A swinging arm carries one drive wheel and one castor of a 700 kg robot. It needs an axle that is fixed in the arm and rocks in two bushes, 3° one way and 2° the other.

All positions are along the axle, from the midpoint between the bushes:
- Bushes: 20 mm bore, 16.5 mm long, their flanges facing inwards at -33.5 and +33.5 mm. They sit in housings that end at -55 and +55 mm.
- Arm: steel plate 20 mm thick, from -5 to +15 mm, with a finished 32 mm hole.

The arm loads the axle with up to 3.4 kN; about 2.1 kN of that goes to the bush on the plus side. The bushes are PTFE-lined and run dry, so they want a smooth journal. The axle must not work loose or wander in the arm. Quantity: 400 a year.

One stepped axle does both jobs: a tight seat in the arm and a running journal at each end. I turn it from quenched and tempered 42CrMo4 and grind seat and journals.

The seat is 32.06 mm, 0.06 mm over the hole, and is pressed in until a 36 mm shoulder meets the arm's face at -5 mm. Beyond the arm the diameter drops by 1 mm, so only the seat's own length is pressed.

The journals are 19.96 mm, which gives 0.04 mm of play, and 20 mm long, so they pass right through the bushes. The body between them is 66 mm long against 67 mm between the flanges: 1 mm of end play.

At the journal's root, 2.1 kN acts 8.8 mm out. That is 18 N m on 20 mm, or 23 MPa.

The model, in CadQuery:

```python
"""Rocker axle."""

import cadquery as cq

ARM_T = 20
ARM_Y = 280
SEAT_T = 20
ROCKER_SEATS_Y = (230, 320)
AXLE_D, AXLE_SEAT_D, JOURNAL_L = 36, 32, 20
PIN_D = 20
BUSH_FLANGE = 1.5
RUN, PRESS, LEAD = 0.04, 0.04, 0.5  # play of a journal, interference of a pressed seat, lead-in
END_PLAY = 1  # along a pin or shaft, between faces that are rolled or placed by welding
JOURNAL_D = PIN_D - RUN
AXLE_PRESS_D = AXLE_SEAT_D + PRESS + 0.02
ROCKER_AXLE_L = ROCKER_SEATS_Y[1] - ROCKER_SEATS_Y[0] - SEAT_T - 2 * BUSH_FLANGE - END_PLAY
ROCKER_AXLE_Y = sum(ROCKER_SEATS_Y) / 2
ROCKER_SHOULDER = ARM_Y - ARM_T / 2 - ROCKER_AXLE_Y  # from the axle's middle


def turned(*points):
    """A solid of revolution about z from its radii and heights."""
    return cq.Workplane("XZ").polyline(points).close().revolve(360, (0, 0, 0), (0, 1, 0))


def axle_profile(long, shoulder):
    """Radii and heights of an axle: a journal at each end, and the seat that is pressed into the arm as far as the shoulder."""
    j, seat, a = JOURNAL_D / 2, AXLE_PRESS_D / 2, long / 2
    tip, land = a + JOURNAL_L, shoulder + ARM_T + 1
    return [(j - 1, -tip), (j, 1 - tip), (j, -a), (AXLE_D / 2 - LEAD, -a), (AXLE_D / 2, LEAD - a), (AXLE_D / 2, shoulder), (seat, shoulder), (seat, land), (seat - 0.5, land + 2), (seat - 0.5, a), (j, a), (j, tip - 1), (j - 1, tip)]


ROCKER_AXLE = axle_profile(ROCKER_AXLE_L, ROCKER_SHOULDER)
profile = ROCKER_AXLE

result = turned((0, profile[0][1]), *profile, (0, profile[-1][1]))
```
